This disposable tip seals on the nose of an air pipette, holds 200 µl at least 5 mm clear of it and is ejected after one use, and we need 140 million a year with no wall under 0.25 mm. Measured from the tip's mouth face, the nose is a rigid cone with a flat 4.75 mm end, widening 0.07 mm on diameter per mm; it must seal at 7 mm deep with 0.04 mm of interference and go no deeper than 7.5 mm under a 60 N push, after which a sleeve of 6 mm bore presses the mouth face and must free the tip with under 25 N. The tip hangs in a 4.85 mm tray hole with 40 mm free below, shows its contents and the 10, 50 and 100 µl levels, and withstands 0.2 N sideways at the outlet, ethanol, bleach and 121 °C steam.

Sealing hard yet releasing easily rules out contact along the whole socket. The wall stands 0.1 mm back from the cone's taper, and only a sealing ring at 6.2 mm and three guide ribs at 1 mm reach it. The ribs stop the tip rocking on the ring. A flat stop ring at 7.5 mm, 4.45 mm in the clear, takes the excess push, so ejection does not grow with it.

Clear medical polypropylene stretches over the cone and survives steam. It is injection moulded on one core. Both rings are undercuts of about 4%, which strip off, and below the rim's edge the outside never widens, so it needs no slides.

A shoulder at 16.9 mm, stepping from 5.4 to 4.7 mm, hangs the tip in its tray. Below the stop ring the bore narrows to 0.4 mm without a ledge, so it drains; 200 µl stands 6.5 mm below the nose. Small outside steps mark the three volumes.

CAD program (CadQuery, mm):

```python
"""Tip."""

import cadquery as cq

LENGTH, OUTLET_D = 53, 0.9
RIM_D, RIM_H = 6.7, 0.4
COLLAR_Z, COLLAR_END_D = 5.7, 6.15
BAND_Z, BAND_D, BAND_END_D = 7, 6.05, 6.0
KNEE_Z, KNEE_D = 12.5, 5.5
SHOULDER_Z, SHOULDER_D, NECK_D, SHOULDER_R = 16.9, 5.4, 4.7, 0.05
EDGE_R, STEP_H = 0.15, 0.1
MARKS = [(23.6, 4.2, 4.05), (31, 3.35, 3.2), (41.8, 2.2, 2.1)]
NECK_BORE, MARK_BORES, OUTLET_BORE = 3.8, (3.2, 2.7, 1.6), 0.4
RIBS, RIB_PHASE, RIB_DRAFT = 12, 12, 0.7
RIB_R, RIB_NOSE_Z, RIB_NOSE = 1, 4.3, 2.1
SOCKET_D = 5.2
SOCKET_TAPER = 0.07
SOCKET_Z = 10
MOUTH_D, LEAD_IN = 5.6, 0.5
RELIEF = 0.1  # shallow enough to strip off the core
SEAL_Z, SEAL_W = 6.2, 0.7
GUIDES, GUIDE_PHASE, GUIDE_Z, GUIDE_R, GUIDE_DRAFT = 3, RIB_PHASE + 90, 1, 0.6, 0.5
STOP_Z, STOP_D, STOP_LAND, STOP_END_Z = 7.5, 4.45, 0.1, 8.1


def socket(z, outward=0):
    """The point (r, z) on the socket's taper, or so far outside it."""
    return (SOCKET_D - SOCKET_TAPER * z) / 2 + outward, z


def drop_rib():
    """One rib: a rod with an elliptic nose, leaning toward the tip's axis for draft."""
    return (
        cq.Workplane("XZ")
        .moveTo(0, RIM_H)
        .lineTo(RIB_R, RIM_H)
        .lineTo(RIB_R, RIB_NOSE_Z)
        .ellipseArc(RIB_R, RIB_NOSE, 0, 90, startAtCurrent=True)
        .close()
        .revolve()
        .rotate((0, 0, 0), (0, 1, 0), -RIB_DRAFT)
    )


def bore():
    """The room inside: relieved socket, sealing ring and stop ring, then down to the outlet without a ledge."""
    above, below = socket(SEAL_Z - SEAL_W / 2, RELIEF), socket(SEAL_Z + SEAL_W / 2, RELIEF)
    stop = (STOP_D / 2, STOP_Z), (STOP_D / 2, STOP_Z + STOP_LAND), socket(STOP_END_Z)
    marks = [(d / 2, mark[0]) for d, mark in zip(MARK_BORES, MARKS)]
    room = (
        cq.Workplane("XZ")
        .polyline([(0, 0), socket(0, RELIEF), above])
        .threePointArc(socket(SEAL_Z), below)
        .polyline(
            [socket(STOP_Z, RELIEF), *stop, socket(SOCKET_Z), (NECK_BORE / 2, SHOULDER_Z),
             *marks, (OUTLET_BORE / 2, LENGTH), (0, LENGTH)],
            includeCurrent=True,
        )
        .close()
        .revolve()
    )

    # Guide ribs: highest at the mouth, they run out in the wall above the sealing ring
    guide = (
        cq.Workplane("XY")
        .cylinder(2 * (COLLAR_Z - GUIDE_Z), GUIDE_R)
        .rotate((0, 0, 0), (0, 1, 0), -GUIDE_DRAFT)
        .translate((0, 0, GUIDE_Z))
    )
    guides = (
        cq.Workplane("XY")
        .polarArray(socket(GUIDE_Z)[0] + GUIDE_R, GUIDE_PHASE, 360, GUIDES)
        .eachpoint(lambda loc: guide.val().moved(loc))
    )
    room = room.cut(guides)

    # Lead-in, which runs on over the ribs' ends
    slope = (MOUTH_D / 2 - socket(LEAD_IN, RELIEF)[0]) / LEAD_IN
    lead_in = cq.Solid.makeCone(MOUTH_D / 2, MOUTH_D / 2 - slope * COLLAR_Z, COLLAR_Z)
    return room.union(cq.Workplane(obj=lead_in))


rib, room = drop_rib(), bore()

# Rim, collar, barrel, rack shoulder and stepped liquid cone
rim, shoulder = (RIM_D / 2, 0), (SHOULDER_D / 2, SHOULDER_Z)
marks = [p for z, above, below in MARKS for p in ((above / 2, z), (below / 2, z + STEP_H))]
outside = (
    cq.Sketch()
    .polygon([
        (0, 0), rim, (RIM_D / 2, RIM_H), (COLLAR_END_D / 2, COLLAR_Z),
        (BAND_D / 2, COLLAR_Z + STEP_H), (BAND_END_D / 2, BAND_Z), (KNEE_D / 2, KNEE_Z),
        shoulder, (NECK_D / 2, SHOULDER_Z), *marks, (OUTLET_D / 2, LENGTH), (0, LENGTH), (0, 0),
    ])
    .vertices(cq.selectors.NearestToPointSelector((*rim, 0)))
    .fillet(EDGE_R)
    .reset()
    .vertices(cq.selectors.NearestToPointSelector((*shoulder, 0)))
    .fillet(SHOULDER_R)
    .reset()
)
tip = cq.Workplane("XZ").placeSketch(outside).revolve()

ribs = (
    cq.Workplane("XY")
    .polarArray(RIM_D / 2 - RIB_R, RIB_PHASE, 360, RIBS)
    .eachpoint(lambda loc: rib.val().moved(loc))
)

result = tip.union(ribs).cut(room)
```
